- Lid of the dry motor box in a pool robot; it also carries pump motor, circuit board and cable sockets.
- Datum: sealing face, at the box's centre; x rearward, z up (mm).
- Box: 104 x 204, corner radius 8; seal cord 0.9 outside that line; sixteen 3.5 mm screws in an 11 mm flange.
- Pump: axis at x 16, motor face at z 52, 50 mm body hanging to z -10, 12 mm pilot. Mounting plate 48 x 74, screws at ±15, ±30. 6 mm shaft with two seals, 16 x 7.
- Water duct: feet at z 84, 41 to each side of the pump.
- Board: top at z 25; screws at x ±39, y 56 and 91.
- Three M8 sockets with M10 mounting threads at y -80, x -35, -5 and 25.
- Debris basket: its wall leans on this part at x 75.7, z 28.
- 2.5 m of water; 60,000 a year.

Pump motor, seals and duct all sit on this one moulding, so they line up without adjustment. PC-ABS is tough and stiff enough for a sealed lid.

The lid is 38 mm high, with a 62 x 100 mm dome rising to 67 mm over the pump. The dome lifts the motor without raising the whole roof. At 24.5 kPa its top, 54 mm wide inside and 4 mm thick, sees about 0.75 × 0.0245 × 54² / 4² = 3.3 MPa. Two ribs stiffen the flat parts beside it.

Pressure also pushes the flange onto its seal. Two ribs at the rear take the basket's push. The underside is flat, since the groove is in the box.

A boss on the dome takes both shaft seals, one over the other, and another inside centres the motor's pilot. Posts carry plate, board and duct. All of them point along the mould's opening, so a plain two-plate mould makes the cover.

CAD program (FreeCAD, mm):

```python
"""Box cover, drawn where it sits in the robot: the brief's datum lies at x -31, y 0, z 104 here."""

import math
import FreeCAD as App
import Part
from FreeCAD import Vector


def along(line, z):
    """Where a line through two points (x, z) lies at that height."""
    (x0, z0), (x1, z1) = line
    return x0 + (x1 - x0) * (z - z0) / (z1 - z0)


SEAM_GAP = 0.3
PUMP_X = -15
BASKET_FLOOR_Z = 25
BASKET_FRONT = [(46.5, BASKET_FLOOR_Z), (43.5, 208)]
BOX_X, BOX_LENGTH, BOX_HALF, BOX_WALL, BOX_CORNER = -31, 104, 102, 4, 8
BOX_FLANGE_Z = 104
BOX_TOP_Z = 142
BOX_FLANGE = 11
BUFFER_Y, BUFFER_Z = 91, (132, 139)  # ribs on the cover that take the suction on the basket
BOX_SCREWS = [(BOX_X + s * 58.5, y) for s in (-1, 1) for y in (-84, -42, 0, 42, 84)] + [(x, s * 108.5) for s in (-1, 1) for x in (-73.5, -32, 10)]
PILOT_D = 12
BRACKET_T = 2
SEAL_L = 7
PUMP_SEAL_D = 16
PUMP_Z = 156
PUMP_SHAFT_D = 6
DOME = (62, 100, 14)
DOME_TOP_Z = 171
PUMP_SCREWS = [(x, y) for x in (-15, 15) for y in (-30, 30)]
DUCT_Z = 188
DUCT_POST_Y = 41
BOARD_AT = (BOX_X, 64, 129)
BOARD_HOLES = [(x, y) for x in (-39, 39) for y in (-27, 8)]
BULKHEADS, BULKHEAD_Z = {"light": (-66, -80), "button": (-36, -80), "charge": (-6, -80)}, BOX_TOP_Z - 1  # M8 panel sockets
PILOT = {2.9: 2.3, 3.5: 2.8, 4.2: 3.3}
CLEAR = {2.9: 3.3, 3.5: 3.9, 4.2: 4.6, 3: 3.4}
DRAFT = math.tan(math.radians(0.7))
SIDES = (-1, 1)


def outline(plan, z=0, grow=0):
    """A wire at height z round a plan (length, width, corner radius, centre), grown outward."""
    length, width, r, (x, y) = plan
    a, b = length / 2 + grow, width / 2 + grow
    corners = [(1, 1), (-1, 1), (-1, -1), (1, -1)]
    if not r:
        points = [Vector(x + i * a, y + j * b, z) for i, j in corners]
        return Part.makePolygon(points + points[:1])
    r += grow
    arcs = [
        Part.makeCircle(r, Vector(x + i * (a - r), y + j * (b - r), z), Vector(0, 0, 1), 90 * k, 90 * (k + 1))
        for k, (i, j) in enumerate(corners)
    ]
    edges = []
    for k, arc in enumerate(arcs):
        following = arcs[(k + 1) % 4]
        edges += [arc, Part.makeLine(arc.Vertexes[-1].Point, following.Vertexes[0].Point)]
    return Part.Wire(edges)


def slab(plan, z0, z1, grow=0, draft=DRAFT):
    """The outline from z0 to z1; with draft it narrows toward z1."""
    return Part.makeLoft([outline(plan, z0, grow), outline(plan, z1, grow - draft * abs(z1 - z0))], True, True)


def round_top(shape, z, r):
    """Fillet the rim at height z."""
    return shape.makeFillet(r, [e for e in shape.Edges if abs(e.CenterOfMass.z - z) < 0.01])


def cone(r0, r1, z0, z1, at=(0, 0)):
    """An upright cone with radius r0 at z0 and r1 at z1."""
    return Part.makeCone(r0, r1, abs(z1 - z0), Vector(at[0], at[1], z0), Vector(0, 0, 1 if z1 > z0 else -1))


def post(d, z0, z1, at=(0, 0), draft=DRAFT):
    """A round boss or core pin that is d across at z1 and widens toward z0."""
    return cone(d / 2 + draft * abs(z1 - z0), d / 2, z0, z1, at)


def bore(d, z0, z1, at=(0, 0), lead=0):
    """A straight hole or pin; lead widens its mouth at z0."""
    hole = Part.makeCylinder(d / 2, abs(z1 - z0), Vector(at[0], at[1], min(z0, z1)))
    if lead:
        hole = hole.fuse(cone(d / 2 + lead, d / 2, z0, z0 + (lead if z1 > z0 else -lead), at)).removeSplitter()
    return hole


def cored(d, z0, z1, at=(0, 0), lead=0.3):
    """The hole that a tapered core pin leaves: d across at half its depth, with a lead-in at z0."""
    taper, way = 0.8 * DRAFT * abs(z1 - z0) / 2, 1 if z1 > z0 else -1
    neck = z0 + way * lead
    mouth = cone(d / 2 + taper + lead, d / 2 + taper, z0, neck, at)
    return mouth.fuse(cone(d / 2 + taper, d / 2 - taper, neck, z1, at)).removeSplitter()


box_plan = (BOX_LENGTH, 2 * BOX_HALF, BOX_CORNER, (BOX_X, 0))
dome_plan = (*DOME, (PUMP_X, 0))

BOARD_SCREWS = [(BOARD_AT[0] + x, BOARD_AT[1] - y) for x, y in BOARD_HOLES]

base, ceiling, crown = BOX_FLANGE_Z, BOX_TOP_Z - BOX_WALL, DOME_TOP_Z - BOX_WALL
pump, seals = (PUMP_X, 0), DOME_TOP_Z + 2 * SEAL_L + 0.5
plate_screws, duct_posts = [(PUMP_X + x, y) for x, y in PUMP_SCREWS], [(PUMP_X, s * DUCT_POST_Y) for s in SIDES]

# Box, dome and flange
box = round_top(slab(box_plan, base, BOX_TOP_Z, 1), BOX_TOP_Z, 3)
dome = round_top(slab(dome_plan, BOX_TOP_Z - 1, DOME_TOP_Z), DOME_TOP_Z, 3)
cover = box.fuse(dome).removeSplitter()
cover = cover.fuse(slab(box_plan, base, base + BOX_WALL, BOX_FLANGE)).removeSplitter()

# Posts on the dome
cover = cover.fuse(
    [post(PUMP_SEAL_D + 6, DOME_TOP_Z - 1, seals, pump)]
    + [post(7.5, DOME_TOP_Z - 1, DUCT_Z, at) for at in duct_posts]
).removeSplitter()

# Buffer ribs
wall, (knee, top) = BOX_X + BOX_LENGTH / 2 - 1, BUFFER_Z
face = [(along(BASKET_FRONT, z) - SEAM_GAP, z) for z in (base, knee)]
profile = [(wall, base), *face, (face[1][0] - 5, top), (wall, top), (wall, base)]
rib = Part.Face(Part.makePolygon([Vector(x, 0, z) for x, z in profile])).extrude(Vector(0, BOX_HALF, 0))
rib = rib.common(slab((200, 3, 0, (0, BUFFER_Y)), base, top))
cover = cover.fuse([rib, rib.mirror(Vector(0, 0, 0), Vector(0, 1, 0))]).removeSplitter()

# Hollow
cover = cover.cut([
    slab(box_plan, base - 1, ceiling, 1 - BOX_WALL),
    slab(dome_plan, ceiling - 1, crown, -BOX_WALL),
]).removeSplitter()

# Posts and ribs inside
cover = cover.fuse(
    [post(6.6, crown + 1, PUMP_Z + BRACKET_T, at) for at in plate_screws]
    + [post(6.6, ceiling + 1, BOARD_AT[2], at) for at in BOARD_SCREWS]
    + [post(PILOT_D + 5, crown + 1, PUMP_Z + 4.5, pump)]
).removeSplitter()
cover = cover.fuse(
    [slab((BOX_LENGTH - 3, 2.2, 0, (BOX_X, s * 60)), ceiling + 1, ceiling - 5) for s in SIDES]
).removeSplitter()

# Screw holes
cover = cover.cut(
    [cored(PILOT[2.9], PUMP_Z + BRACKET_T, crown, at) for at in plate_screws]
    + [cored(PILOT[2.9], BOARD_AT[2], ceiling, at) for at in BOARD_SCREWS]
)
cover = cover.cut(
    [cored(PILOT[3.5], DUCT_Z, DOME_TOP_Z, at) for at in duct_posts]
    + [post(CLEAR[3.5], base + 5, base - 1, at) for at in BOX_SCREWS]
)

# Pump shaft, seals and pilot
for hole in (
    bore(PUMP_SEAL_D, seals, DOME_TOP_Z, pump, 0.5),
    bore(PUMP_SHAFT_D + 1, 160, 180, pump),
    cored(PILOT_D + 0.15, PUMP_Z + 4.5, crown, pump, 0.4),
):
    cover = cover.cut(hole)

# Panel sockets
for at in BULKHEADS.values():
    cover = cover.cut(bore(10.2, 130, 150, at)).cut(bore(15, BULKHEAD_Z, 150, at))

result = cover.removeSplitter()
Part.show(result)
```
